- Insulates the positive contact of two AAA cells inside a steel tube that is itself the negative side.
- Datum: the contact's face; plus is away from the cells.
- Tube: bore 13.5, with a step down to 13.0 at −0.8.
- A steel spigot closes the bore at +6.7. Along its side runs a groove 3 wide, open outward, with its floor 4.2 from the axis. The 0.9 lead leaves through this groove, and the holder must not turn against it.
- Contact: head 5.5 x 1, knurled pin 3.0 x 2.4, with the lead soldered to the pin's end.
- Cells push with up to 7 N. Their positive nub is at most 3.8 across and at least 0.8 high. A reversed cell must not connect.
- Quantity: 20,000 a year.

The live pin must never touch the steel around it, so the holder is a PA6 moulding that encloses it. The outside is 13.4 mm, an easy fit in the bore, and 7.2 mm long between step and spigot.

The contact sits in a recess with its face 0.5 mm below the rim. A cell's nub reaches it, but the flat end of a reversed cell lands on the rim. The pin presses into a 2.95 mm hole. Behind it 1.1 mm is left for the solder, and a 5.4 mm boss closes over the joint with only a 1.2 mm hole for the lead.

A key 2.8 mm wide and 2.5 mm long enters the spigot's groove and stops rotation. Its inner side is 5.4 mm from the axis, which leaves 1.2 mm above the groove's floor for the lead to pass beneath.

The model, in CadQuery:

```python
"""Contact holder."""

import cadquery as cq

PLAY = 0.1  # running fits, off the shaft
DRIVE_Y = 207
BEAM_END = -100
SPIGOT_D = 13.5
SPIGOT_L = 24
GROOVE_W = 3
CELL_SPRING = (4, 0.5, 9, 12.5, 8)  # lands within an LR03's 4.3 flat; 3.5 to 7 N from the shortest cells to the longest
TUBE_Y = (2.2, DRIVE_Y + BEAM_END + SPIGOT_L)
CAP_FLOOR = 1.5
CELL_L = 44.3
CELL_Y = TUBE_Y[0] + CAP_FLOOR + CELL_SPRING[4]
CONTACT_Y = CELL_Y + 2 * CELL_L
CONTACT_D, CONTACT_T, CONTACT_PIN, CONTACT_L = 5.5, 1, 3, 2.4  # its pin is knurled
HOLDER_Y, HOLDER_FLOOR = (CONTACT_Y - 0.5, DRIVE_Y + BEAM_END), 1.6  # its rim keeps a reversed cell off the contact
SOLDER_ROOM, HOLDER_BOSS, HOLDER_KEY = 1.1, (5.4, 1), (1.1, 2.5)  # the boss shuts the solder joint in; the key lies in the spigot's groove
LEAD_D = 0.9


def turned(profile):
    """A solid of revolution from (radius, place along the axis)."""
    return cq.Workplane("XZ").polyline(profile).close().revolve(360, (0, 0, 0), (0, 1, 0))


(z0, z1), r, hole = (y - CONTACT_Y for y in HOLDER_Y), (SPIGOT_D - PLAY) / 2, (CONTACT_PIN - 0.05) / 2
back, room, boss, lead = CONTACT_T + HOLDER_FLOOR, CONTACT_T + CONTACT_L + SOLDER_ROOM, HOLDER_BOSS[0] / 2, LEAD_D / 2 + 0.15
holder = turned([(r, z0), (r - 0.1, z1), (r - 1.3, z1), (r - 1.4, back), (boss + 0.1, back), (boss, room + HOLDER_BOSS[1]), (lead, room + HOLDER_BOSS[1]), (lead, room),
                 (hole, room), (hole, CONTACT_T), (CONTACT_D / 2 + 0.3, CONTACT_T), (CONTACT_D / 2 + 0.4, z0)])
key = cq.Workplane("XY", origin=(r - 1.3, 0, z1)).box(
    HOLDER_KEY[0], GROOVE_W - 2 * PLAY, HOLDER_KEY[1], centered=(False, True, False)
)

result = holder.union(key)
```
